A survey drone's hatch is shut by four slide latches. Each latch and each keeper is held by two 2.9 x 13 mm tapping screws, 10 mm apart along the hatch's edge. The screws pass a 1.5 mm steel plate and then the plastic skin, which is 1.5 mm thick on the hatch and 2.5 mm on the body: too thin to hold a thread. Design the piece behind the skin that the screws bite into; one design should serve both sides.

Measured from the middle of the gap between hatch and body, the screws lie at 9 mm. A rubber seal runs along the gap, and is notched for you over 32 mm of its length, from 2.5 to 20.5 mm out. Suction in flight pulls each latch with about 50 N, and the engine shakes it. We need 96 a year.

Two screws must find enough plastic behind a thin skin, inside a small notch. I make a plain block of PA12, 20 x 12 x 10 mm, sintered from powder: 96 small blocks don't pay for a mould, and nylon takes a tapping screw without cracking.

The depth follows from the screw. Behind the plate and the thinner skin, 10 mm of a 13 mm screw is left, less the adhesive, so a 10 mm block keeps the point inside. Behind the thicker skin almost 9 mm still goes in, point included. The two holes are 2.3 mm, for the thread to cut its own way, and sit 5 mm from the ends.

At 12 mm wide, the block covers 3 to 15 mm from the gap's middle and so stays clear of the seal. Its corners are rounded to 3 mm. The face is flat and broad enough to be glued to either skin.

The model, in FreeCAD:

```python
"""Latch pad."""

import FreeCAD as App
import Part
from FreeCAD import Vector

PILOT = 2.3
FITTING_PITCH = 10

SIDES = (1, -1)  # either way from the block's middle
FITTING_SCREWS = [(way * FITTING_PITCH / 2, 0) for way in SIDES]


def make_latch_pad():
    """Bonded behind the skin, for the screws of a latch or its keeper.

    The origin lies midway between the screws on the glued face, 9 mm from the gap's middle; x runs along the gap, and z out through the skin
    """
    length = FITTING_PITCH + 10
    pad = Part.makeBox(length, 12, 10, Vector(-length / 2, -6, -10))
    corners = [
        e for e in pad.Edges
        if e.BoundBox.ZLength > 9
    ]
    pad = pad.makeFillet(3, corners)
    holes = [
        Part.makeCylinder(PILOT / 2, 12, Vector(x, y, -11))
        for x, y in FITTING_SCREWS
    ]
    return pad.cut(holes)


result = make_latch_pad()
Part.show(result)
```
